This is the front half of the coloured band between a toy robot's pelvis and its chest, which sways 10° each way about a fore-and-aft axis. Take that axis as datum, with y up and z forward from the joint with the rear half. The chest hangs on an 8 mm peg whose tip is at z = 22.5; it brings up to 6 N, and just past each end of travel a stop rib, at x = 20 or -20, presses on the band's upper rim, 10 mm above the axis, with up to 19 N. The pelvis top is at y = -11. Its groove is 36.2 mm wide, widens to 43.2 between y = -13.9 and -16.3, and runs to z = 24.1. Going forward, the peg widens and the groove narrows by 0.6° a side. A gearbox 24.6 mm wide stands up through the band as far as z = 21.7, with leads behind it. The rear half brings two 2.3 x 8 mm tapping screws at x = ±27, y = 5, through recesses 5 mm wide and 1 mm deep in its joint face. Stay within 39 mm of the axis and 33 mm forward, or 31.2 round the peg. We need 100,000 a year, in blue.

The band has to bear the chest, hook into the pelvis and leave its middle open. I mould it in ABS and spray it blue. It is half a barrel of 37.5 mm radius about the sway axis, so the gap to the chest stays the same as the chest leans. It is 31 mm deep with 2 mm walls.

The top is open. The 2 mm floor has a window 31.6 mm wide for the gearbox and leads. On each side of the window a rail 2.2 mm thick runs down and turns outward into the groove. It slides in from the parting face, so the pelvis needs no screws here.

The peg turns in a bore that widens with it, from 8.3 mm at the back to 8.4 at the front, and leaves 0.25 mm of play. A boss inside the front wall makes that bearing 5 mm long, where the wall alone would give 2. Two screw bosses at x = ±27 take screws from the rear half, so none show in front. Everything draws along z, so the mould needs no slides.

The model, in build123d:

```python
"""Waist band front. Here y counts from the floor, so the brief's datum, the sway axis, lies at y = 234; x and z are the brief's."""

import math
from build123d import *

def tan(degrees):
    return math.tan(math.radians(degrees))


def rect(x0, x1, y0, y1, radius=0.0):
    return [(x0, y0, radius), (x1, y0, radius), (x1, y1, radius), (x0, y1, radius)]


def flipped(points):
    return [(-p[0], *p[1:]) for p in points]


FRONT, BACK = 1, -1
WALL = 2.0
RIB_DRAFT = 0.6  # degrees, on ribs, bosses and bores
RUN = 0.25  # play of a moulded journal, on the diameter
SHELL_SCREW = (2.3, 8, 4.4)
BOSS, WELL, SPIGOT, SEAT = 5, 7.2, 1, 2.8  # a boss enters the well of the other half, whose floor carries the screw's head
BELT_TOP, WAIST_Z = 223, 234  # the waist's axis runs fore and aft: the chest sways from side to side
BAND_R, BAND_DEEP, BAND_TOP = 37.5, {FRONT: 31, BACK: 24}, 244  # the blue band is a barrel about the waist's axis
BAND_SCREWS, BAND_REACH, BAND_WAY = ((27, 239), (-27, 239)), {FRONT: 24, BACK: 18}, 15.8
BAND_RAIL = [(18, BELT_TOP + 1), (18, 220), (21.5, 220), (21.5, 217.8), (14, 217.8), (14, BELT_TOP + 1)]  # slides into a groove of the pelvis
TRUNNION = 8.5  # how far the torso's pegs reach into the band
PIVOT = 8


def outline(points, grow=0.0, z=0.0):
    """A closed outline through corners (x, y) or (x, y, radius), moved out by grow."""
    corners = [Vector(p[0], p[1], z) for p in points]
    hand = math.copysign(1, sum(a.cross(b).Z for a, b in zip(corners, corners[1:] + corners[:1])))
    runs = []
    for k, corner in enumerate(corners):
        into, out = (corner - corners[k - 1]).normalized(), (corners[(k + 1) % len(corners)] - corner).normalized()
        turn = math.atan2(into.cross(out).Z, into.dot(out))
        normal = Vector(into.Y + out.Y, -into.X - out.X).normalized() * hand
        corner = corner + normal * (grow / math.cos(turn / 2))
        if len(points[k]) < 3 or not points[k][2]:
            runs.append((corner, None, corner))
            continue
        bulge = math.copysign(1, turn * hand)
        radius = max(points[k][2] + grow * bulge, 0.3)
        leg = radius * math.tan(abs(turn) / 2)
        runs.append((corner - into * leg, corner - normal * (bulge * radius * (1 / math.cos(turn / 2) - 1)), corner + out * leg))
    edges = []
    for (start, middle, end), following in zip(runs, runs[1:] + runs[:1]):
        if middle is not None:
            edges.append(Edge.make_three_point_arc(start, middle, end))
        edges.append(Edge.make_line(end, following[0]))
    return Wire(edges)


def prism(points, z0, z1, draft=RIB_DRAFT, grow=0.0):
    """The outline at z0, drawn to z1 and narrowing by the draft."""
    if not draft:
        return Solid.extrude(Face(outline(points, grow, z0)), (0, 0, z1 - z0))
    return Solid.make_loft([outline(points, grow, z0), outline(points, grow - abs(z1 - z0) * tan(draft), z1)], ruled=True)


def post(at, diameter, z0, z1, draft=RIB_DRAFT):
    """A round post of that diameter at z0, narrowing by the draft toward z1."""
    plane, length = Plane((*at, z0), x_dir=(0.6, 0.8, 0), z_dir=(0, 0, z1 - z0)), abs(z1 - z0)
    return Solid.make_cone(diameter / 2, diameter / 2 - length * tan(draft), length, plane) if draft else Solid.make_cylinder(diameter / 2, length, plane)


def bore(at, diameter, z0, z1):
    """A hole of that diameter at z0, opening by the draft toward z1."""
    return post(at, diameter, z0, z1, -RIB_DRAFT)


def turned(profile, at=(0, 0), side=1):
    """A body of revolution about z from corners (radius, z) or (radius, z, fillet)."""
    face = Plane.XZ * Face(outline([(p[0], p[1] * side, *p[2:]) for p in profile]))
    return Solid.revolve(face, 360, Axis.Z).rotate(Axis.Z, 53).translate((*at, 0))


def join(*shapes):
    add(list(shapes))


def cut(*shapes):
    add(list(shapes), mode=Mode.SUBTRACT)


def hollow(room, *standing):
    """Cores the room out, and leaves bosses and ribs standing in it."""
    cut(room.cut(*standing) if standing else room)


def bosses(screws, side):
    return [post(at, BOSS if side > 0 else WELL, 0, side * 50, -RIB_DRAFT) for at in screws]


def pilot(at, screw, z0, way, depth=None):
    """The cored hole in which a tapping screw cuts its thread."""
    return post(at, 0.8 * screw[0], z0 - way * 0.2, z0 + way * (depth or screw[1] - 0.8))


def height_in(room, at, side):
    return max([side * point.Z for point, _ in room.find_intersection_points(Axis((*at, 0), (0, 0, side)))], default=0)


def screw_seats(screws, side, room):
    """Spigots with pilot holes in the +z half; counterbores and wells in the -z half."""
    if side > 0:
        join(*(post(at, BOSS - 0.2, 1, -SPIGOT, 0) for at in screws))
        cut(*(pilot(at, SHELL_SCREW, -SPIGOT, 1, SPIGOT + min(max(round(height_in(room, at, side)), 6), 16)) for at in screws))
    else:
        mouth, clear, well = BOSS / 2, SHELL_SCREW[0] / 2 + 0.12, SHELL_SCREW[2] / 2 + 0.2
        cut(*(turned([(0, 1), (mouth, 1), (mouth, -SPIGOT), (clear, -SPIGOT), (clear, -SEAT), (well, -SEAT), (well + 50 * tan(RIB_DRAFT), -50), (0, -50)], at) for at in screws))


def band_skin(side, inset=0.0):
    radius, deep = BAND_R - inset, BAND_DEEP[side] - inset
    barrel = turned([(0, 0), (radius, 0), (radius - 0.6, 0.55 * deep, 0.7 * deep), (0.55 * radius, deep, deep), (0, deep)], (0, WAIST_Z), side)
    return barrel & prism(rect(-50, 50, BELT_TOP + inset, BAND_TOP + 5 * inset), 0, side * 40)


side = FRONT

room, waist, reach = band_skin(side, WALL), (0, WAIST_Z), side * BAND_REACH[side]
with BuildPart() as part:
    join(band_skin(side))
    hollow(room, *bosses(BAND_SCREWS, side), post(waist, PIVOT + 3.6, side * (BAND_DEEP[side] - 5), side * 40, -RIB_DRAFT))
    screw_seats(BAND_SCREWS, side, room)
    join(*(prism(rail, 0, reach) for rail in (BAND_RAIL, flipped(BAND_RAIL))))
    cut(bore(waist, PIVOT + RUN, side * (BAND_DEEP[side] - TRUNNION), side * 40), prism(rect(-BAND_WAY, BAND_WAY, 215, BELT_TOP + WALL + 1), -side, reach + side))

result = part.part
```
